Job: the DN100 end of a vacuum tee, to ISO 1609 ISO-K, so it can be turned to any angle before clamping. All heights are from the sealing face.

The standard asks for 130 mm outside and 12 mm thickness. A centring ring enters a recess 102 mm across and 4.5 mm deep. Claws hook into a groove in the back, 115 to 125 mm across and 2 mm deep. Some customers use a bolt collar instead, held by a 3 mm wire ring round the rim, centred at 7.5 mm.

The tee's reducer comes in from the back with a spigot 100.8 mm across and 6 mm long. Its bore is 98 mm and it stops at 7 mm. That joint must be vacuum-tight without trapping gas.

A pipe may hang 300 N here. Bakes go to 150 °C; we build 200 a year.

Most of the outside follows the standard; the free part is the joint to the reducer. A socket of 101 mm, 5 mm deep, takes the spigot with 0.2 mm of play. Between its floor and the recess is a 2.5 mm web with the same 98 mm bore as the reducer, so the weld is made flush from the vacuum side. The gap behind it opens to the air.

The piece is 304L, turned from hollow bar because the middle is empty. The recess and the seal face are cut in one chucking, which keeps them true to each other, and the face is finished to Ra 0.8 µm. The claw groove is 5 mm wide and is turned with a face grooving tool.

Between that groove and the socket 7 mm of metal remains, so the claws pull on a solid ring. The wire groove is a half round, 1.5 mm deep.

The model, in CadQuery:

```python
"""Clamp flange. Seal face on z = 0."""

import cadquery as cq

EDGE = 0.5  # chamfer on the two outer rims
BREAK = 0.3  # small chamfer: lead-ins and broken edges
PLAY = 0.2  # of a weld socket over a turned spigot
CONE_BORE = 98
CONE_SPIGOT_D = 100.8  # cleans up on a wall that spinning has thinned by 30%
K_D = 130
K_T = 12
K_RECESS_D = 102
K_RECESS_DEPTH = 4.5
K_SEAM_DEPTH = 7
K_SOCKET_D = CONE_SPIGOT_D + PLAY
CLAW_OUTER_D = 125
CLAW_INNER_D = 115
CLAW_DEPTH = 2
WIRE_D = 3  # rim groove for the retaining ring of a bolt collar
WIRE_Z = 7.5

flange = (
    cq.Workplane("XY")
    .circle(K_D / 2)
    .extrude(K_T)
    .edges("%CIRCLE")
    .chamfer(EDGE)
    .faces("<Z")
    .workplane(origin=(0, 0, 0))
    .cboreHole(CONE_BORE, K_RECESS_D, K_RECESS_DEPTH)
    # cone socket
    .faces(">Z")
    .workplane(origin=(0, 0, 0))
    .hole(K_SOCKET_D, K_T - K_SEAM_DEPTH)
)

# lead-ins of the recess and the socket
flange = flange.faces("<Z").edges(cq.selectors.RadiusNthSelector(0)).chamfer(BREAK)
flange = flange.faces(">Z").edges(cq.selectors.RadiusNthSelector(0)).chamfer(BREAK)

# claw groove
flange = (
    flange.faces(">Z")
    .workplane(origin=(0, 0, 0))
    .circle(CLAW_OUTER_D / 2)
    .circle(CLAW_INNER_D / 2)
    .cutBlind(-CLAW_DEPTH)
)

wire = (
    cq.Workplane("XZ")
    .moveTo(K_D / 2, WIRE_Z)
    .circle(WIRE_D / 2)
    .revolve(360, (0, 0, 0), (0, 1, 0))
)

result = flange.cut(wire)
```
